- Closes the front of a round countertop beer cooler and carries its controls, lid catch and drain. Mains supply inside; beer and water splash it. 30,000 a year.
- Datum: cabinet axis, front is −y, z up from the worktop. Cabinet radius 136, front face at y −128.
- Base at z 31 and top ring at z 309.5, whose edges it covers from z 28 to z 315.5: two 3.5 mm screws each, x ±50, y −118. Side skins start 27.4° either side of the front.
- Control board 76 x 84, centre z 160, front face y −113, screws x ±32, z 148 and 196.
- Display window 35 x 24, z 182; triangular buttons 15 x 10.5, x ±11.2, z 156.
- Catch: front face y −119, screws x ±10, z 243; tab 16 x 3, z 287.
- Drain, z 58: 8 mm hose behind, bung for a 5.6 mm throat in front, on a flap 22.5 wide with a 2 mm pin at y −122.5, z 45.
- Tap neck 24 across, z 316; pulling the tap presses its 50 mm collar on the panel.

With a mains supply behind it, the panel is ABS V0. So many fixings in one wall call for an injection moulding, 2.5 mm thick, drawn front to back. Pins from above and below core the 2.8 mm holes for the corner screws.

Display and drain flap sit in recesses of the face. The drain's pocket is 24 mm wide and nearly 12 mm deep, so the shut flap lies almost flush. Its back carries the nozzle in front and a 9.4 mm spigot behind, which stretches the 8 mm hose.

Bosses rise from the wall to the board and the catch. Above the board, whose top edge is at z 202, a shelf at z 208 runs back to y −110, past the board's rear face, so spills from the tap drip clear of it.

A pull on the tap pushes the collar's lower edge at the wall near z 293. Four upright ribs, 1.8 mm thick, and a cross rib stiffen it there.

The model, in FreeCAD:

```python
"""Front panel."""

import math
import FreeCAD as App
import Part
from FreeCAD import Vector

R, WALL, DRAFT = 136, 2.5, 1
FRONT_Y, FRONT_R = -128, 500  # the gently bowed front
DECK_Z = 28
SKIN_Z = 31
SEAM_Z, SEAM = 316, 1
RIM_Z, RIM_TOP = 309.5, SEAM_Z - SEAM / 2
FRONT_SCREWS = [(-50, -118), (50, -118)]
BOSS_H, PILOT_D, PILOT_ENDS = 13.5, 2.8, (SKIN_Z + 11.5, RIM_Z - 11.5)
FRONT_EDGE = 27.4
DISPLAY_Z, DISPLAY_Y = 182, -122
BUTTON_Z, BUTTON_X, BUTTON_L, BUTTON_H = 156, 11.2, 15, 10.5
BOARD_Y = -113
BOARD_Z = 160
BOARD_W = 76
BOARD_HOLES = [(x, z) for x in (-32, 32) for z in (-12, 36)]
POCKET_W, POCKET_Z, POCKET_TOP, POCKET_Y = 24, 36.5, 93, -116.3
FLAP_AT = (0, -122.5, 45)
DRAIN_Z = 58
DRAIN_Y = -123.5
THROAT_D = 5.6
THROAT_L = 1.5
SPIGOT_D = 9.4
SPIGOT_L = 12
TAB_Z, TAB_W, TAB_T = 285.5, 16, 3
COLLAR_PAD_Z, ROOF_Z, RIB_T, RIBS_X = 293.5, 208, 1.8, (-22, -12.2, 12.2, 22)
LATCH_Y = -119
LATCH_SCREWS = [(-10, 243), (10, 243)]
NECK_R = 12


def aft(body, x, y, z):
    """Stand a body built along +z at a point, pointing to +y."""
    return body.rotated(Vector(0, 0, 0), Vector(1, 0, 0), -90).translated(Vector(x, y, z))


def peg(d, h, draft=DRAFT):
    """A round boss that narrows from d over h; downward if h is negative."""
    tip = d / 2 - abs(h) * math.tan(math.radians(draft))
    way = Vector(0, 0, 1 if h > 0 else -1)
    return Part.makeCone(d / 2, tip, abs(h), Vector(0, 0, 0), way)


def rectangle(length, width, z):
    """A rectangular wire, centred on the z axis."""
    x, y = length / 2, width / 2
    return Part.makePolygon(
        [Vector(-x, -y, z), Vector(x, -y, z), Vector(x, y, z), Vector(-x, y, z), Vector(-x, -y, z)]
    )


def pad(length, width, h, draft=0.6):
    """The same with a rectangular foot."""
    less = h * math.tan(math.radians(draft))
    foot = rectangle(length, width, 0)
    top = rectangle(length - 2 * less, width - 2 * less, h)
    return Part.makeLoft([foot, top], True, True)


def rounded(length, width, low_r, high_r, z):
    """A rectangular wire with its corners rounded, by low_r at -y and by high_r at +y."""
    x, y = length / 2, width / 2
    up = Vector(0, 0, 1)
    arcs = [
        Part.makeCircle(high_r, Vector(x - high_r, y - high_r, z), up, 0, 90),
        Part.makeCircle(high_r, Vector(-x + high_r, y - high_r, z), up, 90, 180),
        Part.makeCircle(low_r, Vector(-x + low_r, -y + low_r, z), up, 180, 270),
        Part.makeCircle(low_r, Vector(x - low_r, -y + low_r, z), up, 270, 360),
    ]
    edges = []
    for arc, following in zip(arcs, arcs[1:] + arcs[:1]):
        start = arc.valueAt(arc.LastParameter)
        end = following.valueAt(following.FirstParameter)
        edges += [arc, Part.makeLine(start, end)]
    return Part.Wire(edges)


def column(inset, z0, z1):
    """The cabinet's plan, so far inside its skin."""
    front = Part.makeCylinder(FRONT_R - inset, z1 - z0, Vector(0, FRONT_Y + FRONT_R, z0))
    return Part.makeCylinder(R - inset, z1 - z0, Vector(0, 0, z0)).common(front)


def panel_bosses(screws):
    """An upright screw boss at each corner of a panel, and a rib between them."""
    lugs = []
    for x, y in screws:
        outline = [(-0.6, 2), (0.6, 2), (0.85, -10), (-0.85, -10), (-0.6, 2)]
        rib = Part.makePolygon([Vector(x + dx, y + dy, SKIN_Z + 2) for dx, dy in outline])
        lugs.append(Part.Face(rib).extrude(Vector(0, 0, RIM_Z - SKIN_Z - 4)))
        for z in (SKIN_Z + BOSS_H / 2, RIM_Z - BOSS_H / 2):
            lugs.append(aft(pad(7.6, BOSS_H + 0.15, 13.8), x, y - 10, z))
    return lugs[0].multiFuse(lugs[1:]).common(column(WALL / 2, SKIN_Z, RIM_Z))


def display_recess(grow=0):
    depth = DISPLAY_Y + min(grow, 1) - FRONT_Y
    mouth = rounded(43.2 + 2 * grow, 31 + 2 * grow, 6 + grow, 6 + grow, 0)
    floor = rounded(30 + 2 * grow, 19 + 2 * grow, 2 + grow, 2 + grow, depth)
    return aft(Part.makeLoft([mouth, floor], True, True), 0, FRONT_Y - 1, DISPLAY_Z)


def pocket_outline(grow, z):
    """The drain pocket's outline, its top towards -y."""
    return rounded(
        POCKET_W + 2 * grow,
        POCKET_TOP - POCKET_Z + 2 * grow,
        POCKET_W / 2 - 0.5 + grow,
        3 + grow,
        z,
    )


def drain_pocket(grow=0):
    depth = POCKET_Y + grow - FRONT_Y + 1
    less = depth * math.tan(math.radians(0.6))
    pocket = Part.makeLoft([pocket_outline(grow, 0), pocket_outline(grow - less, depth)], True, True)
    return aft(pocket, 0, FRONT_Y - 1, (POCKET_Z + POCKET_TOP) / 2)


def round_along_y(body, radius):
    """Fillet the edges that run along y."""
    edges = [e for e in body.Edges if abs(e.tangentAt(e.FirstParameter).y) > 0.999]
    return body.makeFillet(radius, edges)


# everything that stands behind the skin
fittings = [display_recess(3), drain_pocket(2.2)]
for x, z in BOARD_HOLES:
    fittings.append(aft(peg(6.8, BOARD_Y - FRONT_Y), x, FRONT_Y, BOARD_Z + z))
for x, z in LATCH_SCREWS:
    fittings.append(aft(peg(6.8, LATCH_Y - FRONT_Y), x, FRONT_Y, z))
for x in RIBS_X:  # ribs behind the tap's collar
    rib = pad(RIB_T, RIM_Z - ROOF_Z, LATCH_Y - 0.6 - FRONT_Y)
    fittings.append(aft(rib, x, FRONT_Y, (ROOF_Z + RIM_Z) / 2 - 0.2))
fittings.append(aft(pad(2 * RIBS_X[-1], RIB_T, LATCH_Y - 1 - FRONT_Y), 0, FRONT_Y, COLLAR_PAD_Z))
# keeps spills off the board
fittings.append(aft(pad(BOARD_W + 8, RIB_T, BOARD_Y + 3 - FRONT_Y), 0, FRONT_Y, ROOF_Z))
fittings = fittings[0].multiFuse(fittings[1:]).common(column(WALL / 2, DECK_Z, RIM_TOP))

# the skin, between its two edges
half = R * math.tan(math.radians(FRONT_EDGE))
sector = Part.Face(
    Part.makePolygon(
        [Vector(0, 0, DECK_Z), Vector(-half, -R, DECK_Z), Vector(half, -R, DECK_Z), Vector(0, 0, DECK_Z)]
    )
).extrude(Vector(0, 0, RIM_TOP - DECK_Z))
skin = column(0, DECK_Z, RIM_TOP).cut(column(WALL, DECK_Z, RIM_TOP)).common(sector)

panel = skin.fuse(fittings).fuse(panel_bosses(FRONT_SCREWS))
for z, mouth in zip(PILOT_ENDS, (SKIN_Z, RIM_Z)):
    for x, y in FRONT_SCREWS:
        panel = panel.cut(Part.makeCylinder(PILOT_D / 2, abs(mouth - z), Vector(x, y, min(z, mouth))))
panel = panel.cut(display_recess()).cut(drain_pocket())

# the tap's collar bears on this
panel = panel.fuse(Part.makeBox(14, 1.53, 4, Vector(-7, FRONT_Y + 1 - 1.53, COLLAR_PAD_Z - 2)))

window = Part.makeBox(30, 2, 19, Vector(-15, DISPLAY_Y - 1, DISPLAY_Z - 9.5))
panel = panel.cut(round_along_y(window, 2))

# the drain's nozzle, and the spigot for its hose
mouth = DRAIN_Y - POCKET_Y - 1
profile = [
    (0, mouth),
    (THROAT_D / 2 + 0.3, mouth),
    (THROAT_D / 2, mouth + 0.4),
    (THROAT_D / 2, mouth + THROAT_L),
    (3.3, mouth + THROAT_L + 0.4),
    (3.5, SPIGOT_L),
    (0, SPIGOT_L),
    (0, mouth),
]
bore = Part.Face(Part.makePolygon([Vector(r, 0, z) for r, z in profile])).revolve(
    Vector(0, 0, 0), Vector(0, 0, 1), 360
)
panel = (
    panel.fuse(aft(peg(11, mouth), 0, POCKET_Y + 1, DRAIN_Z))
    .fuse(aft(peg(SPIGOT_D, SPIGOT_L, 0.6), 0, POCKET_Y + 1, DRAIN_Z))
    .cut(aft(bore, 0, POCKET_Y + 1, DRAIN_Z))
)

# bearings for the flap's pin
for x in (-POCKET_W / 2 - 1.2, POCKET_W / 2 + 1.2):
    panel = panel.cut(Part.makeBox(3.2, 12, 2.2, Vector(x - 1.6, FLAP_AT[1] - 1.1, FLAP_AT[2] - 1.1)))

# a button's opening, pointing to +x from its centre of area, 0.3 clear all round
corners = [
    (-BUTTON_L / 3, -BUTTON_H / 2),
    (BUTTON_L * 2 / 3 + 1, 0),
    (-BUTTON_L / 3, BUTTON_H / 2),
    (-BUTTON_L / 3, -BUTTON_H / 2),
]
triangle = Part.Face(
    Part.makePolygon([Vector(BUTTON_X + x, FRONT_Y - 1, BUTTON_Z + z) for x, z in corners])
)
button = triangle.makeOffset2D(0.3, join=2).extrude(Vector(0, 5, 0))
button = round_along_y(button, 0.5 + 0.3)
neck = Part.makeCylinder(NECK_R + 0.2, 5, Vector(0, FRONT_Y - 1, SEAM_Z), Vector(0, 1, 0))
tab = Part.makeBox(
    TAB_W + 0.6,
    5,
    TAB_T + 1.6,
    Vector(-(TAB_W + 0.6) / 2, FRONT_Y - 1, TAB_Z + TAB_T / 2 + 0.3 - (TAB_T + 1.6) / 2),
)
panel = panel.cut(button).cut(button.mirror(Vector(0, 0, 0), Vector(1, 0, 0))).cut(neck).cut(tab)

# screw holes for the board and the latch
for x, z in BOARD_HOLES:
    panel = panel.cut(Part.makeCylinder(2.3 / 2, 11, Vector(x, BOARD_Y, BOARD_Z + z), Vector(0, -1, 0)))
for x, z in LATCH_SCREWS:
    panel = panel.cut(Part.makeCylinder(2.3 / 2, 7.5, Vector(x, LATCH_Y, z), Vector(0, -1, 0)))

result = panel.removeSplitter()
Part.show(result)
```
